This frame carries the running gear on the right of a tracked pool robot. Datum: floor, midway between the axles; x outward, places as (y, z); mm.

- Hull: Ø9 bosses, ends at x 142.5, 4.2 screws, at (−60, 64), (62, 38), (12, 94).
- Roller bushes: Ø35, key 3.8 wide, at (±130, 46), between x 142.3 and 155.8, the first 1.5 of it a flange Ø40.1.
- Pinion hub: Ø18, turning at (41, 106), inside x 156.
- Idler gear: bore 18.4, x 156.3 to 179, at (64.6, 64.7). Peak load 530 N, centred at x 160.8. Its inner face has a gate mark at radius 15.5.
- Guide rollers: same bore and length, at (−51, 25.5) and (0, 25.5).
- Cover: inner face x 179.3; 2.9 screw at (0, 62), seat x 175. Its spigots, Ø13.3 and 4 long, enter the open ends of the idler gear's and guide rollers' posts.
- Track: x 157.2 to 178.8; band centre 36 round the axles, 20 round (41, 106). It needs guiding on its inner edge.
- Pool water, sand. 20,000 a year.

All these axes must keep their distances, so one moulding holds them. ASA suits water and sun, and everything is drawn along the axles, so the mould needs no slide.

The frame is a tray 13 mm deep with a 3 mm plate at x 156 and a rim round it. Round the wheels and over the top its outline stands just outside the track's band, so the plate is the track's inner flange there. Along the ground it is cut back.

Idler gear and guide rollers run on hollow posts, 18 mm outside and 14 mm inside, which keeps the walls near 2 mm. At the idler's peak, 530 N × 4.8 mm over a section modulus of 363 mm³ gives 7 MPa at the root. A 1 mm radius there softens the corner.

The pinion's hub turns in a bore of 18.4 mm, 13 mm long. Keyed seats hold the roller bushes. The screw wells have conical mouths that centre on the hull's bosses. A groove 0.6 mm deep round the idler's post clears its gate mark.

The part in CadQuery (millimetres):

```python
"""Right frame, drawn in (y, z) from the floor midway between the axles; the program's own z runs outward along x."""

import math
import cadquery as cq

WALL = 3
DRAFT = 0.6
PLAY = 0.2  # a side, between mouldings that move on each other
AXLE_Z = 46
FRONT_AXLE, REAR_AXLE = (-130, AXLE_Z), (130, AXLE_Z)
AXLES = (FRONT_AXLE, REAR_AXLE)
APEX = (41, 106)
GUIDES = ((-51, 25.5), (0, 25.5))
BOSS = {2.9: 6, 3.5: 7.5, 4.2: 9}
PILOT = {2.9: 2.3, 3.5: 2.8, 4.2: 3.3}
CLEAR = {2.9: 3.2, 3.5: 3.9, 4.2: 4.6}
FRAME_SEAT = 142.5
FRAME_SCREWS = ((-60, 64), (62, 38), (12, 94))
TRACK_T = 2
WHEEL_R, PULLEY_R = 36, 20  # to the middle of the track's band
GUIDE_POST_D = 18
POST_ROOT_R = 1  # the chamfer of what runs on a post clears it
FRAME_IN, FRAME_OUT = 143, 156
COVER_X = 179.3
COVER_SCREW, COVER_POST_X = (0, 62), 175
FRAME_NOTCH, FRAME_SEAM_Y = (-8, 20, 104, 135), 24  # in the rim, ahead of the apex
BUSH_X = 142.3
BUSH_D = 35
BUSH_FLANGE = 1.5
MODULE = 2
PINION_TEETH, PINION_SHIFT, IDLER_TEETH, WHEEL_TEETH = 12, 0.3, 35, 33
PINION_HUB_D = 18
GATE_R, GATE_GROOVE_W, GATE_GROOVE_H = 15.5, 7, 0.6  # the idler gear's gate mark runs in a groove of the frame


def tan(degrees):
    return math.tan(math.radians(degrees))


def polar(r, degrees, centre=(0, 0)):
    return centre[0] + r * math.cos(math.radians(degrees)), centre[1] + r * math.sin(math.radians(degrees))


def around(x, y, w, l):
    return x - w / 2, x + w / 2, y - l / 2, y + l / 2


def drafted(corners, start, end):
    """Prism on (x, y) corners from z = start to end, every side leaning out by the draft."""
    return (
        cq.Workplane(origin=(0, 0, end))
        .polyline(corners)
        .close()
        .offset2D(abs(end - start) * tan(DRAFT), "intersection")
        .extrude(start - end, taper=DRAFT)
    )


def pad(plan, radius, start, end):
    """Rounded block on the rectangle x0, x1, y0, y1 from z = start to end; it narrows on the way by the draft."""
    x0, x1, y0, y1 = plan
    lost = abs(end - start) * tan(DRAFT)
    face = cq.Sketch().rect(x1 - x0, y1 - y0).vertices().fillet(max(radius, lost + 0.2))
    return (
        cq.Workplane(origin=((x0 + x1) / 2, (y0 + y1) / 2, start))
        .placeSketch(face)
        .extrude(end - start, taper=DRAFT)
    )


def pins(places, d, start, end, draft=DRAFT):
    """Round bosses, or the cores of holes: diameter d at start, narrowing toward end by the draft."""
    height = abs(end - start)
    cone = cq.Solid.makeCone(
        d / 2, d / 2 - height * tan(draft), height, cq.Vector(0, 0, start), cq.Vector(0, 0, 1 if end > start else -1)
    )
    return cq.Workplane().pushPoints(places).eachpoint(lambda loc: cone.moved(loc), True)


def roots(body, places, z):
    """The round corners about these places on a floor at height z."""
    return body.edges().filter(
        lambda e: any(math.dist(e.Center().toTuple(), (x, y, z)) < 0.01 for x, y in places)
    )


def heading(start, end):
    return math.degrees(math.atan2(end[1] - start[1], end[0] - start[0]))


def triangle(wheel, apex, z):
    """The outline round both wheels and the apex pulley, with these radii, drawn in (y, z)."""
    circles = [(FRONT_AXLE, wheel), (REAR_AXLE, wheel), (APEX, apex)]
    normals = [
        heading(a, b) - math.degrees(math.acos((ra - rb) / math.dist(a, b)))
        for (a, ra), (b, rb) in zip(circles, circles[1:] + circles[:1])
    ]
    path = cq.Workplane(origin=(0, 0, z)).moveTo(*polar(wheel, normals[-1], FRONT_AXLE))
    for k, (centre, r) in enumerate(circles):
        middle = normals[k - 1] + (normals[k] - normals[k - 1]) % 360 / 2
        path = path.threePointArc(polar(r, middle, centre), polar(r, normals[k], centre))
        if k < 2:
            after, next_r = circles[k + 1]
            path = path.lineTo(*polar(next_r, normals[k], after))
    return path.close().val()


def triangle_pad(grow, start, end, wheel_grow=None):
    """The track's triangle, grown beyond the middle of its band, from z = start to end with draft."""
    wheel, lost = WHEEL_R + (grow if wheel_grow is None else wheel_grow), abs(end - start) * tan(DRAFT)
    sections = [triangle(wheel, PULLEY_R + grow, start), triangle(wheel - lost, PULLEY_R + grow - lost, end)]
    return cq.Workplane(obj=cq.Solid.makeLoft(sections, True))


def pitch_r(teeth, shift=0):
    return MODULE * (teeth / 2 + shift)


def idler_centre():
    """The idler gear stands under the track, where it meshes with both the pinion and the rear wheel."""
    near, far = (pitch_r(IDLER_TEETH) + r for r in (pitch_r(PINION_TEETH, PINION_SHIFT), pitch_r(WHEEL_TEETH)))
    apart = math.dist(APEX, REAR_AXLE)
    return polar(near, heading(APEX, REAR_AXLE) - math.degrees(math.acos((near ** 2 + apart ** 2 - far ** 2) / (2 * near * apart))), APEX)


def frame_body(inset=0):
    """A side frame's outer form, or with inset the room in it; the wall is thicker round the axles."""
    top, grow = FRAME_OUT - (WALL if inset else 0), TRACK_T / 2 + 0.7
    relief = ((118 + inset, 0), (100 + inset / 3, 14.5 + inset), (-100 - inset / 3, 14.5 + inset), (-118 - inset, 0))
    if inset:
        body = triangle_pad(grow - inset, FRAME_IN - 1, top, grow - 1.8 * inset).cut(drafted(relief, FRAME_IN - 1, top))
    else:
        body = triangle_pad(grow, top, FRAME_IN).cut(drafted(relief, top, FRAME_IN))
    return body.edges(">Z").fillet(inset / 2 if inset else 1.5)


def hollow_posts(body, places):
    """Posts on the frame in hand, out to the cover."""
    return body.union(pins(places, GUIDE_POST_D, FRAME_OUT, COVER_X, 0.5)).cut(
        pins(places, GUIDE_POST_D - 4, FRAME_OUT - WALL, COVER_X, 0.5)
    )


def frame_plate():
    """What both side frames share."""
    plate = FRAME_OUT - WALL
    frame = frame_body().cut(frame_body(2.3))
    # Ribbed band round each end
    pocket = pad((WHEEL_R - 0.4, WHEEL_R + 4, -3.6, 3.6), 0.5, FRAME_IN - 0.5, FRAME_IN + 6.5)
    for centre, middle in ((FRONT_AXLE, 180), (REAR_AXLE, 0)):
        for turn in range(-70, 71, 14):
            frame = frame.cut(pocket.rotate((0, 0, 0), (0, 0, 1), middle + turn).translate((*centre, 0)))
    # Notch and fine seam in the top of the rim
    frame = frame.cut(pad(FRAME_NOTCH, 1, FRAME_IN - 0.5, plate))
    seam = pad((FRAME_SEAM_Y - 0.5, FRAME_SEAM_Y + 0.5, *FRAME_NOTCH[2:]), 0.3, FRAME_IN - 0.5, plate)
    frame = frame.cut(seam.cut(triangle_pad(TRACK_T / 2 + 0.2, FRAME_OUT, FRAME_IN - 1)))
    # Keyed seats for the bushes
    frame = frame.union(pins(AXLES, BUSH_D + 5.4, plate + 0.5, BUSH_X + BUSH_FLANGE))
    frame = frame.cut(pins(AXLES, BUSH_D, BUSH_X + BUSH_FLANGE, FRAME_OUT))
    for y, z in AXLES:
        frame = frame.cut(pad(around(y, z + BUSH_D / 2, 4.2, 8), 0.5, FRAME_IN, FRAME_IN + 4))
    # Screw wells that centre on the hull's bosses
    frame = (
        frame.union(pins(FRAME_SCREWS, 14, plate + 0.5, FRAME_SEAT - 2))
        .cut(pins(FRAME_SCREWS, 9.4, FRAME_OUT, FRAME_SEAT + WALL))
        .cut(pins(FRAME_SCREWS, BOSS[4.2] + 0.4, FRAME_SEAT - 2, FRAME_SEAT, 5))
        .cut(cq.Workplane(origin=(0, 0, FRAME_SEAT)).pushPoints(FRAME_SCREWS).circle(CLEAR[4.2] / 2).extrude(WALL))
    )
    # Posts for the guide rollers and the cover
    frame = (
        hollow_posts(frame, GUIDES)
        .union(pins([COVER_SCREW], 7.6, FRAME_OUT, COVER_POST_X))
        .cut(pins([COVER_SCREW], PILOT[2.9] + 0.1, COVER_POST_X, COVER_POST_X - 11, 0.5))
        .cut(pins([COVER_SCREW], 3.6, plate, COVER_POST_X - 11))
    )
    return roots(frame, (*AXLES, *FRAME_SCREWS), plate).fillet(WALL / 2)


frame = frame_plate()
# The bearing of the pinion's hub, and the idler gear's post with the groove round it
frame = frame.union(pins([APEX], PINION_HUB_D + 5.4, FRAME_OUT - WALL + 0.5, FRAME_IN))
frame = roots(frame, [APEX], FRAME_OUT - WALL).fillet(WALL / 2)
frame = frame.cut(pins([APEX], PINION_HUB_D + 2 * PLAY, FRAME_OUT, FRAME_IN, 0.5))
frame = frame.cut(pins([APEX], PINION_HUB_D + 2 * PLAY + 1, FRAME_OUT, FRAME_OUT - 0.6, 45))
idler = idler_centre()
frame = hollow_posts(frame, [idler])
frame = roots(frame, (*GUIDES, COVER_SCREW, idler), FRAME_OUT).fillet(POST_ROOT_R)
inner, outer, floor = GATE_R - GATE_GROOVE_W / 2, GATE_R + GATE_GROOVE_W / 2, FRAME_OUT - GATE_GROOVE_H
groove = (
    cq.Workplane("XZ", origin=(*idler, 0))
    .polyline(((inner, FRAME_OUT), (inner + GATE_GROOVE_H, floor), (outer - GATE_GROOVE_H, floor), (outer, FRAME_OUT)))
    .close()
    .revolve(360, (0, 0, 0), (0, 1, 0))
)
frame = frame.cut(groove)
frame = roots(frame, [idler], floor).fillet(WALL / 2)

result = frame
```
